- Carries a plate drawer along two rods inside a measuring chamber. 1,000 a year, in air at 40 °C.
- Datum: midway between the rods, at the drawer's underside; x along the travel, y to the rear (mm).
- Rods: 8 diameter, at y ±68, z 11. Bushes 10 outside, 10 long: two on the rear rod, one on the front.
- Drawer: 116 wide, 10 thick, M3 threads from above at x ±14, y ±40.
- Belt: 6 wide, centred on z 11, its near face at y 83. A clamp plate holds it with two M3 screws at x −12, z 4.5 and 17.5.
- End walls 317 apart stop it; the stroke must be at least 272.
- It passes through a read head, free from z −2 to 25 and back from y −79.
- Load: 8 N down on the drawer, 183 from the carriage's middle.

The stroke leaves 317 − 272 = 45 mm of length, and I use 44. With bushes at both ends of the rear bore, 34 mm between centres, the load puts at most 8 x 200 / 34 = 47 N on one bush: 0.6 MPa over 8 x 10 mm.

The two bores must be parallel, so I mill the piece from aluminium bar and bore both in one clamping. They run right through at 10 mm, and the bushes press in where they are needed. Black anodising keeps stray light down.

The body is a bridge 22 mm high, which passes the read head with 3 mm above it. The drawer lies in a 116.4 mm channel underneath, and counterbores sink its screw heads. At the rear a pad stands 2 mm proud to back the belt at its clamp.

The part in build123d (millimetres):

```python
"""Carriage."""

from math import radians, tan
from build123d import *

UP = (0, 0, 1)
DOWN = (0, 0, -1)
RIGHT = (1, 0, 0)
FRONT = (0, -1, 0)
ADD = Mode.ADD
CUT = Mode.SUBTRACT
PITCH = {3: 0.5, 4: 0.7, 5: 0.8}
CLEAR = {3: 3.4, 4: 4.5}
lane = -60  # middle of the drawer's path
drawer_z = 92
drawer_t = 10
drawer_half = 58
carriage_l, carriage_h, rod_y, rod_z, bush_d = 44, 22, 68, 103, 10
belt_y = 23
clamp_x = -12


def span(middle, size):
    return middle - size / 2, middle + size / 2


def grid(x, y, z, dx, dy):
    return [(u, v, z) for u in span(x, dx) for v in span(y, dy)]


def seats(points, way, frame=Location()):
    """Places whose -z points along way."""
    return [frame * Plane(p, z_dir=-Vector(way)).location for p in points]


def block(x, y, z, r=0, angle=0, mode=ADD, at=((0, 0),)):
    """A rectangle with corners r, extruded from z[0] to z[1] and narrowing by the draft angle; one at each offset."""
    plane = Plane((sum(x) / 2, sum(y) / 2, z[0]), RIGHT, UP if z[1] > z[0] else DOWN)
    with BuildPart() as part:
        with BuildSketch(plane):
            RectangleRounded(x[1] - x[0], y[1] - y[0], r) if r else Rectangle(x[1] - x[0], y[1] - y[0])
        extrude(amount=abs(z[1] - z[0]))
        if angle:
            draft(part.faces() - part.faces().filter_by(Axis.Z), plane, angle)
    with Locations(*at):
        add(part.part, mode=mode)


def prism(plane, corners, extent, mode=ADD):
    """A polygon of (u, v) or (u, v, radius), extruded along the plane's normal."""
    with BuildSketch(plane.offset(extent[0])) as profile:
        Polygon(*[c[:2] for c in corners], align=None)
        for u, v, r in (c for c in corners if len(c) > 2):
            fillet(profile.vertices().sort_by_distance((u, v))[0], r)
    extrude(profile.sketch, extent[1] - extent[0], dir=plane.z_dir, mode=mode)


def pegs(points, way, d, length, angle=0, mode=ADD):
    with Locations(*seats(points, way)):
        ends = dict(align=(Align.CENTER, Align.CENTER, Align.MAX), mode=mode)
        Cone(d / 2 - length * tan(radians(angle)), d / 2, length, **ends) if angle else Cylinder(d / 2, length, **ends)


def holes(points, way, d, depth, angle=0):
    pegs(points, way, d, depth, angle, CUT)


def tapped(points, way, m, depth):
    """A blind thread, with the tap drill three pitches deeper."""
    holes(points, way, m, depth)
    holes(points, way, m - PITCH[m], depth + 3 * PITCH[m])


tail_screws = grid(0, 0, carriage_h - 3.5, 28, 80)
jaw_screws = [(clamp_x, belt_y - lane + 3, z) for z in span(rod_z - drawer_z, 13)]

half, pad = carriage_l / 2, belt_y - lane
with BuildPart() as part:
    prism(Plane.XY, [(-half, -rod_y - 9), (half, -rod_y - 9), (half, pad - 2), (clamp_x + 12, pad - 2, 9), (clamp_x + 8, pad), (-half, pad)], (0, carriage_h))
    block((-half, half), span(0, 2 * drawer_half + 0.4), (0, drawer_t), mode=CUT)
    holes([(-half, y, rod_z - drawer_z) for y in (-rod_y, rod_y)], RIGHT, bush_d, carriage_l)
    holes(tail_screws, DOWN, CLEAR[3], carriage_h)
    holes(tail_screws, UP, 6, 3.5)
    tapped([(x, pad, z) for x, _, z in jaw_screws], FRONT, 3, 6)

result = part.part
```
